Each year 400 welding positioners need a cover for the outer end of one tilt pivot, to keep spatter and grit out of its bush and to stop the head from drifting sideways. The pivot's shaft is 34.8 mm across, has an M8 thread in its centre and ends 0.5 mm proud of a fixed housing 76 mm across. The housing's bush is 40 mm outside, and four screw heads lie sunk in the housing on a 64 mm circle. The cover turns with the shaft through 90°. From 9 mm below the shaft's centre downwards, a box wall stands 6.8 mm beyond its end, and the head may push sideways with 300 N when the machine is laid on its side.

A plain disc does both jobs. It seats on the shaft's end, so the 0.5 mm by which the shaft stands proud becomes the running gap to the housing. If the head drifts, the disc meets the housing's face after that half millimetre.

At 64 mm across, it covers the 40 mm bush with 12 mm to spare all round, a long narrow path for grit. It also passes over the sunk screw heads without touching them. The thickness is 4 mm, which leaves 2.8 mm to the box wall.

One M8 screw through a 9 mm central hole holds it, its head just above the box, so a single key opens the pivot for greasing. Turned, drilled and parted from free-cutting steel bar, it needs one chucking. The outer edge has a 1 mm chamfer, and the finish is black.

The model, in FreeCAD:

```python
"""Near cap."""

import FreeCAD as App
import Part
from FreeCAD import Vector

CLEAR = {3: 3.4, 4: 4.5, 5: 5.5, 6: 6.6, 8: 9}
CAP_D = 64
CAP_T = 4

cap = Part.makeCylinder(CAP_D / 2, CAP_T)
top_rim = [e for e in cap.Edges if e.CenterOfMass.z > CAP_T - 0.01]
cap = cap.makeChamfer(1, top_rim)
cap = cap.cut(Part.makeCylinder(CLEAR[8] / 2, CAP_T + 2, Vector(0, 0, -1)))

result = cap
Part.show(result)
```
